The robot's body shell sits on a flat steel deck, 566 x 1196 mm, and rain must not get in between. Datum is the deck's centre. The shell's bottom flange is flat from 247 to 280.3 mm out on the long sides, and from 578 to 595.6 mm out at the ends. Beyond that it curves up. Eight steel sleeves, 10 mm across, come up through the deck 260 mm out on each long side, at 170 and 480 mm either way from the middle. They stand 2 mm above the deck, so the gap is always 2 mm. The shell comes off for service now and then, and the seal should stay on the deck. We make 40 robots a year.

With the gap held at 2 mm, I choose 3 mm closed-cell sponge, which is squeezed by a third. The sleeves take the screw load, so the foam can't be crushed.

The ring is 560 x 1190 mm outside and 12 mm wide. Its outer edge stops just where the flange begins to curve. Its inner edge is 268 mm out on the long sides. The sleeves reach to 265 mm, so they stand inside the ring with 3 mm to spare and the seal needs no holes. At the ends it runs from 583 to 595 mm, within the flat.

I cut it as one closed frame, because strips would leave four corner joints to leak. A laser does that straight from sheet, and 40 a year don't call for a die. Adhesive backing keeps it on the deck when the shell is lifted.

The model, in FreeCAD:

```python
"""Deck gasket."""

import FreeCAD as App
import Part
from FreeCAD import Vector

FOAM_T = 3
SKIRT_FOOT = (285, 600)
DECK = tuple(2 * v - 4 for v in SKIRT_FOOT)
DECK_SEAL = 12


def rounded_plate(size, r, t):
    x, y = size
    plate = Part.makeBox(x, y, t, Vector(-x / 2, -y / 2, 0))
    corners = [e for e in plate.Edges if e.BoundBox.ZLength > t / 2]
    return plate.makeFillet(r, corners)


def gasket(outside, r, inside, inner_r, t):
    return rounded_plate(outside, r, t).cut(rounded_plate(inside, inner_r, t))


outside = tuple(v - 6 for v in DECK)

result = gasket(outside, 4, tuple(v - 2 * DECK_SEAL for v in outside), 4, FOAM_T)
Part.show(result)
```
